Design the plate that joins a customer's cable or busbar to one fixed contact of a 630 A switch. Measure from the plate's inner end and its centreline.

1. It lies in an insulating seat between ribs 50.3 mm apart, and four M6 screws hold it, 18 mm to each side at 14 and 43 mm.
2. The contact is a copper tongue 4 mm thick, standing square on the front face along the centreline. Its root runs from 9 to 55 mm. It must never work loose, as blades are pushed onto it and pulled off.
3. An M12 bolt at 102 mm clamps a lug or a bar 50 mm wide.
4. Plain sections carry at most 3.5 A/mm².
5. 60,000 a year, for dry indoor use.

At 3.5 A/mm², 630 A needs 180 mm². The seat and the busbar both suggest a width of 50 mm, so 4 mm of hard ETP copper gives 200 mm² and 3.15 A/mm².

The plate is a flat blank, 120 mm long, with every hole pierced in the press. The narrowest opening is the mortise for the tongue, 4.2 x 46.2 mm, still wider than the plate is thick. The bolt hole is 13.5 mm and leaves 11 mm of copper to the outer end.

The tongue must not rely on solder for strength. Six chisel marks, three along each side of the mortise, push up lugs 10 mm long that bite 0.4 mm into the tongue's faces. Soft solder then fills the 0.2 mm play and carries the current without annealing the copper. Plate and tongue are tinned together afterwards, so the joint is covered too.

CAD program (CadQuery, mm):

```python
"""Terminal plate."""

import cadquery as cq

SIDES = (-1, 1)
M6_HOLE, M12_HOLE = 6.6, 13.5
PLAY = 0.2  # pins and tenons in punched holes
PLATE_W = 50
PLATE_L = 120
PLATE_T = 4
PLATE_R = 1
STUD_AT = PLATE_L - 18  # stud M12, for lugs with a 13 hole or bars 50 wide
SCREW_X, SCREW_ROWS = 18, (14, 43)
SCREWS = [(s * SCREW_X, row) for row in SCREW_ROWS for s in SIDES]
TONGUE_T = 4
TENON_FROM = 9
TENON_TO = 55
TENON_AT = (TENON_FROM + TENON_TO) / 2
MORTISE = (TONGUE_T + PLAY, TENON_TO - TENON_FROM + PLAY)  # solder fills the play
STAKES, STAKE_L, STAKE_W, STAKE_H, STAKE_PITCH = 3, 10, 1.7, 0.8, 18
STAKE_BITE = 0.4  # how far the staked lugs sink into the tongue
staked = True

plate = (
    cq.Workplane("XY")
    .box(PLATE_W, PLATE_L, PLATE_T, centered=(True, False, False))
    .edges("|Z")
    .fillet(PLATE_R)
    .faces(">Z")
    .workplane(origin=(0, 0, PLATE_T))
    .moveTo(0, TENON_AT)
    .rect(*MORTISE)
    .cutThruAll()
    .pushPoints(SCREWS)
    .hole(M6_HOLE)
    .pushPoints([(0, STUD_AT)])
    .hole(M12_HOLE)
)

if staked:  # six chisel marks push lugs up and into the tongue
    grip = TONGUE_T - 2 * STAKE_BITE
    top = cq.Workplane("XY", origin=(0, TENON_AT, PLATE_T))
    lugs = top.rarray(grip + STAKE_W, STAKE_PITCH, 2, STAKES).rect(STAKE_W, STAKE_L).extrude(STAKE_H)
    marks = top.rarray(grip + 3 * STAKE_W, STAKE_PITCH, 2, STAKES).rect(STAKE_W, STAKE_L).extrude(-STAKE_H)
    plate = plate.union(lugs).cut(marks)

result = plate
```
